Design the lower body of a four-bar prosthetic knee. It carries two pivots, is the cylinder of the swing damper, and grips the shank tube. Positions are (y, z) in mm, y backward from the tube's axis, z up from the knee axis.

- **Pivots:** (-22, -117), front links outside, 38.2 apart; (46, -56), between cheeks 21.2 apart. Each has two flanged bushes 10 × 12 × 9, flange 18 × 1.
- **Damper:** piston for a 28 bore, its crown at z -103.6 and 35.9 of stroke downward, 30 bar. An M30 × 1 cap closes the top; a 22 mm spring cup hangs out below by a flange 27.9 × 5, whose top is the floor, z -149. Each chamber needs a one-way outlet and an adjustable inlet from the other, set from behind. No outside air.
- **Tube:** 30 mm, 35 gripped, from z -191 up; 50 N m of twist, any angle. Push-off bends it with 113 N m, which presses its top end backward.
- **Front:** a plastic shield takes 700 N backward at z -50. An M3 screw on each side holds it at (-26.5, -56) and at (-20.5, -134.5).
- **Back:** a plastic cover, on two M3 screws at z -92 and -131.

Pivot loads: 4.4 kN at each, when the wearer sits back on the heel. 1,000 a year.

Pivots, cylinder and clamp must stay in line, so they are one piece of 7075-T6, milled, honed in the bore and hard anodised for the seals.

The body is 36 wide round a 28 bore. The ports open into undercuts of 30.5, which leave 2.75 of wall: 3 MPa × 15.25 / 2.75 = 17 MPa. The front pivot's hole leaves only 2 behind it: 3 MPa × 14 / 2 = 21 MPa, still little for 7075-T6. The undercuts are ramped, so no seal is pushed over a drilled edge.

A spine behind holds two needles and two balls. Crossways join them to one plugged gallery, 3.3 × 56.5, which closes the circuit. At 17 diameters it needs a deep-hole drill.

Below, a 2 mm slit in the back ends in a 6 mm hole near the tube's top. A notch frees the two ears from the valve block, so one M5 screw can close them. It holds an estimated 70 N m.

The slit is cut from below with a 100 mm saw, whose centre ends at (33, -209). That is 18 mm below the ears, so its arbor must be less than 36 mm across; its teeth stay 1.4 mm clear of the bore's front. To reach z -160, an 80 mm saw's centre would have to come within 9 mm of the ears, and its 22 mm bore alone needs 11.

Push-off loads the ends of the grip with 6 × 113,000 N mm / (35 mm)² = 553 N/mm, which pulls its 3 mm sides with 553 / 2 / 3 = 92 MPa. That sum leaves out the slit and its hole, where the tube's top bears on 2.5 mm of wall, so the clamp has still to pass the static and cyclic tests of ISO 10328 before anyone walks on it.

The rear pivot's lug is 19 wide and stands on a leaning column. In front a horn 28 × 8 rises behind the shield: 700 N × 30 mm / 299 mm³ = 70 MPa.

The part in CadQuery (millimetres):

```python
"""Frame. Cylinder, valve block and tube clamp in one piece, with a horn behind the shield."""

import math
import cadquery as cq

LEAD_IN = 0.4
PIVOT_C = (46, -56)  # rear link and frame
PIVOT_D = (-22, -117)  # front links and frame
BEARING_SEAT = 12
BEARING_LEAD_IN = 1
BODY_HALF = 18
LUG_HALF = 9.5
LUG_R = 9.5
TRIM_THREAD = (8, 10)
SHIELD_SCREWS = [((-26.5, -56), 17.8), ((-20.5, -134.5), 21.5)]  # (y, z) and the x of their seats, on each side
SHIELD_THREAD = (10.5, 12)
FRAME_BOTTOM, FRAME_TOP, FRAME_BACK, SPINE_HALF = -191, -86.5, 32, 11.5
BOSS_R, FRAME_FILLET, COLUMN_FRONT, ROUND_TOP, FRAME_FRONT = 9, 6.5, 19, -144, -21
COLUMN_BENDS = (-76, -82)  # the heights from which the column's front and back lean over the cover to the rear pivot
HORN_HALF, HORN_R, HORN_ROOT, HORN_FOOT = 14, 4, -22, (-50, -108)  # a horn backs the shield; the radius round the shield's screws
TUBE_D = 30
TUBE_PLAY = 0.03
TUBE_GRIP = 35
TUBE_LEAD_IN = 0.8
CLAMP_SCREW, CLAMP_SEAT, CLAMP_COUNTERBORE = (20.5, -181), 7.5, 9.5  # at 7 N m it holds 70 N m of twist on the smallest tube, oiled
SLIT, SLIT_SAW_D, SLIT_SAW_AT, SLIT_END_Z, SLIT_END_D = 2, 100, (33, -209), -160, 6  # the saw's arbor, less than 36 across, stays below the ears
NOTCH_FLOOR, NOTCH_TOP, NOTCH_BOTTOM = 17.5, -153.5, -173  # frees the clamp's ears from the valve block
COVER_SCREWS_Z = (-92, -131)
BORE, BORE_FLOOR, BORE_TOP = 28, -149, -101.5
CAP_THREAD = 30
CAP_THREAD_LENGTH = 8
SPOT_FACE_D = 33
CUP_FLANGE_T = 5
CUP_HOLE = 23
VALVE_X, PORT_D, NEEDLE_PORT_D, PORT_OFFSET, VALVE_DEPTH = 5, 1.5, 2, 0.6, 15.5  # the needles' ports are reamed
PORT_RELIEF_D, PORT_RELIEF_OVER, PORT_RAMP = 30.5, 1.1, 30  # the ports open into undercuts, whose ramps (degrees) ease the seals back into the bore
CROSSWAY_D, CROSSWAY_Y, CROSSWAY_END, CROSSWAY_PLUG_X = 2.5, 17.9, 10.5, -14
GALLERY_D, GALLERY_X, GALLERY_MOUTH, GALLERY_SINK, GALLERY_THREAD = 3.3, 11.6, 4.1, 6.5, 6.5
VALVE_THREAD, VALVE_PITCH, VALVE_THREAD_DEPTH, VALVE_MOUTH, VALVE_MOUTH_DEPTH = 5, 0.5, 12.6, 7, 6.2
BALL_SEAT_ANGLE = 118
NEEDLES = [(VALVE_X, BORE_TOP - PORT_OFFSET), (-VALVE_X, BORE_FLOOR + PORT_OFFSET)]  # (x, z): flexion, extension
CHECKS = [(-x, z) for x, z in NEEDLES]
VALVE_ROOM = VALVE_THREAD - VALVE_PITCH


def belt(sketch, *circles):
    """Draws a belt on the workplane, laid anticlockwise round (centre, radius); a negative radius is a hollow, 0 a corner."""
    runs = []
    for (a, ra), (b, rb) in zip(circles, circles[1:] + circles[:1]):
        a, b = cq.Vector(*a), cq.Vector(*b)
        way = b - a
        heading = math.atan2(way.y, way.x) + math.asin((ra - rb) / way.Length)
        out = cq.Vector(math.sin(heading), -math.cos(heading))
        runs.append((a + out * ra, b + out * rb))
    sketch = sketch.moveTo(runs[0][0].x, runs[0][0].y)
    for (_, q), (following, _) in zip(runs, runs[1:] + runs[:1]):
        sketch = sketch.lineTo(q.x, q.y)
        if (following - q).Length > 1e-6:
            sketch = sketch.tangentArcPoint((following.x, following.y), relative=False)
    return sketch.close()


def side(x):
    """The workplane of a side outline (y, z) at x."""
    return cq.Workplane("YZ", origin=(x, 0, 0))


def slab(x, y, z):
    """A block between the (low, high) of x, y and z."""
    return cq.Workplane("XY").box(x[1] - x[0], y[1] - y[0], z[1] - z[0], centered=False).translate((x[0], y[0], z[0]))


def entry(at, outward):
    """Where a hole starts or a fastener sits; its z points out of the work."""
    return cq.Location(cq.Plane(origin=at, normal=outward))


def on_side(point, x):
    """The same for a point of a side outline, on the face at x."""
    return entry((x, *point), (math.copysign(1, x), 0, 0))


def on_back(x, z):
    return entry((x, FRAME_BACK, z), (0, 1, 0))


def hole(*steps, point=False):
    """The room of a stepped hole along -z: (diameter, depth) pairs, from above the face down; point: it ends in a drill's point."""
    last_d, last_depth = steps[-1]
    outline = [(0, -steps[0][1]), *((d / 2, -depth) for d, depth in steps), (0, -last_depth - point * 0.3 * last_d)]
    return cq.Workplane("XZ").polyline(outline).close().revolve(360, (0, 0, 0), (0, 1, 0))


def through(d, length, mouth=LEAD_IN):
    return hole((d + 2 * mouth, 0), (d, mouth), (d, length - mouth), (d + 2 * mouth, length))


def tapped(d, pitch, depth, drilled):
    return hole((d, 0), (d, depth), (d - pitch, depth), (d - pitch, drilled), point=True)


def placed(tool, *places):
    """The tool at each place."""
    return cq.Workplane("XY").newObject([tool.val().moved(place) for place in places])


SHIELD_LANDS = (HORN_HALF, BODY_HALF)
HORN_AT, CHEST_AT = (at for at, _ in SHIELD_SCREWS)
HORN_FRONT = HORN_AT[0] - HORN_R


def frame_side():
    r = FRAME_FILLET
    below = math.sqrt((HORN_R + r) ** 2 - (FRAME_FRONT - r - CHEST_AT[0]) ** 2) + 0.2
    notch = [((FRAME_BACK, NOTCH_BOTTOM), 0), ((NOTCH_FLOOR + r, NOTCH_BOTTOM + r), -r), ((NOTCH_FLOOR + r, NOTCH_TOP - r), -r), ((FRAME_BACK, NOTCH_TOP), 0)]
    column = [((FRAME_BACK + r, COLUMN_BENDS[1]), -r), (PIVOT_C, LUG_R), ((FRAME_BACK, COLUMN_BENDS[0]), FRAME_BACK - COLUMN_FRONT), ((COLUMN_FRONT - r, FRAME_TOP + r), -r)]
    return belt(side(-BODY_HALF), ((FRAME_FRONT, FRAME_BOTTOM), 0), ((FRAME_BACK, FRAME_BOTTOM), 0), *notch, *column,
                ((HORN_ROOT + r, FRAME_TOP + r), -r), (HORN_AT, HORN_R), ((HORN_FRONT + BOSS_R, PIVOT_D[1]), BOSS_R), (CHEST_AT, HORN_R), ((FRAME_FRONT - r, CHEST_AT[1] - below), -r))


def horn_relief():
    """What is cut away on each side of the horn. Its floor slopes down to the front, clear of the shield's sides."""
    outline = [HORN_FOOT, (HORN_ROOT + FRAME_FILLET, FRAME_TOP), (0, FRAME_TOP), (0, 0), (HORN_FOOT[0], 0)]
    return side(HORN_HALF).polyline(outline).close().extrude(20 - HORN_HALF).mirror("YZ", union=True)


def frame_plan():
    """Round in front, where the tube bears hardest and the wall is thickest, and tapering to the spine that holds the valves."""
    r = BODY_HALF
    return belt(cq.Workplane("XY", origin=(0, 0, FRAME_BOTTOM)),
                ((0, FRAME_FRONT + BODY_HALF), r), ((0, 0), r), ((SPINE_HALF, FRAME_BACK), 0), ((-SPINE_HALF, FRAME_BACK), 0), ((0, 0), r))


def valve_hole(floor_angle, port):
    """Its floor is flat for a needle, and a cone for a ball."""
    floor = VALVE_DEPTH + (VALVE_ROOM - port) / 2 / math.tan(math.radians(floor_angle / 2))
    return hole((VALVE_MOUTH + 2 * LEAD_IN, 0), (VALVE_MOUTH, LEAD_IN), (VALVE_MOUTH, VALVE_MOUTH_DEPTH), (VALVE_THREAD, VALVE_MOUTH_DEPTH), (VALVE_THREAD, VALVE_THREAD_DEPTH),
                (VALVE_ROOM, VALVE_THREAD_DEPTH), (VALVE_ROOM, VALVE_DEPTH), (port, floor), (port, VALVE_DEPTH + 6))


CROSSWAYS = [on_side((CROSSWAY_Y, z), -BODY_HALF) for _, z in NEEDLES]
CROSSWAY_THREAD = BODY_HALF + CROSSWAY_PLUG_X + 5
GALLERY, GALLERY_DEPTH = cq.Location((GALLERY_X, CROSSWAY_Y, FRAME_TOP - GALLERY_SINK)), FRAME_TOP - GALLERY_SINK - BORE_FLOOR + 0.5
TUBE_TOP = FRAME_BOTTOM + TUBE_GRIP
CUP_SEAT = BORE_FLOOR - CUP_FLANGE_T
CAP_CORE_DEPTH = CAP_THREAD_LENGTH + 2

plan = frame_plan().extrude(FRAME_TOP - FRAME_BOTTOM)
frame = (
    frame_side().extrude(2 * BODY_HALF)
    .cut(slab((-20, 20), (0, 50), (FRAME_BOTTOM, FRAME_TOP)).cut(plan))
    .cut(slab((-20, 20), (-25, 0), (FRAME_BOTTOM, ROUND_TOP)).cut(plan))
    .cut(slab((LUG_HALF, 20), (0, 60), (FRAME_TOP, 0)).mirror("YZ", union=True))
    .cut(horn_relief())
    .cut(placed(tapped(3, 0.5, *SHIELD_THREAD), *[on_side(at, sign * land) for (at, _), land in zip(SHIELD_SCREWS, SHIELD_LANDS) for sign in (1, -1)]))
    .cut(placed(through(BEARING_SEAT, 2 * BODY_HALF, BEARING_LEAD_IN), on_side(PIVOT_D, BODY_HALF)))
    .cut(placed(through(BEARING_SEAT, 2 * LUG_HALF, BEARING_LEAD_IN), on_side(PIVOT_C, LUG_HALF)))
)

# Cylinder: spot face, M30 x 1, bore with a lead-in for the seals, seat of the spring cup
core = CAP_THREAD - 1
cylinder = hole((SPOT_FACE_D, -10), (SPOT_FACE_D, 0), (CAP_THREAD, 0), (CAP_THREAD, CAP_THREAD_LENGTH), (core, CAP_THREAD_LENGTH), (core, CAP_CORE_DEPTH),
                (BORE, CAP_CORE_DEPTH + 0.87), (BORE, FRAME_TOP - CUP_SEAT), (CUP_HOLE, FRAME_TOP - CUP_SEAT), (CUP_HOLE, FRAME_TOP - TUBE_TOP + 1))
port_relief = hole((PORT_RELIEF_D, 0), (BORE - 1, (PORT_RELIEF_D - BORE + 1) / 2 / math.tan(math.radians(PORT_RAMP))))
frame = (
    frame.cut(cylinder.translate((0, 0, FRAME_TOP)))
    .cut(placed(port_relief, *[cq.Location((0, 0, z + PORT_RELIEF_OVER)) for _, z in NEEDLES]))
)

# Tube clamp: two ears under the notch, and a slit that ends in a hole at the top of the seat
bore = TUBE_D + TUBE_PLAY
tube_seat = hole((bore + 2 * TUBE_LEAD_IN, 0), (bore, TUBE_LEAD_IN), (bore, TUBE_GRIP))
slit = belt(side(-SLIT / 2), (SLIT_SAW_AT, SLIT_SAW_D / 2), ((SLIT_SAW_AT[0], FRAME_BOTTOM - 30), SLIT_SAW_D / 2)).extrude(SLIT)
clamp_hole = hole((CLAMP_COUNTERBORE, -15), (CLAMP_COUNTERBORE, 0), (5.5, 0), (5.5, CLAMP_SEAT), (5, CLAMP_SEAT), (5, 25))
frame = (
    frame.cut(placed(tube_seat, entry((0, 0, FRAME_BOTTOM), (0, 0, -1))))
    .cut(slit)
    .cut(placed(hole((SLIT_END_D, 0), (SLIT_END_D, FRAME_BACK)), on_back(0, SLIT_END_Z)))
    .cut(placed(clamp_hole, on_side(CLAMP_SCREW, CLAMP_SEAT)))
)

# Each chamber has a needle and a ball; a crossway joins their rooms to the gallery
frame = (
    frame.cut(placed(valve_hole(180, NEEDLE_PORT_D), *[on_back(*at) for at in NEEDLES]))
    .cut(placed(valve_hole(BALL_SEAT_ANGLE, PORT_D), *[on_back(*at) for at in CHECKS]))
    .cut(placed(tapped(3, 3 - CROSSWAY_D, CROSSWAY_THREAD, BODY_HALF + CROSSWAY_END), *CROSSWAYS))
    .cut(placed(hole((GALLERY_MOUTH, -GALLERY_SINK), (GALLERY_MOUTH, 0), point=True), GALLERY))
    .cut(placed(tapped(4, 4 - GALLERY_D, GALLERY_THREAD, GALLERY_DEPTH), GALLERY))
    .cut(placed(tapped(3, 0.5, *TRIM_THREAD), *[on_back(0, z) for z in COVER_SCREWS_Z]))
)

result = frame
```
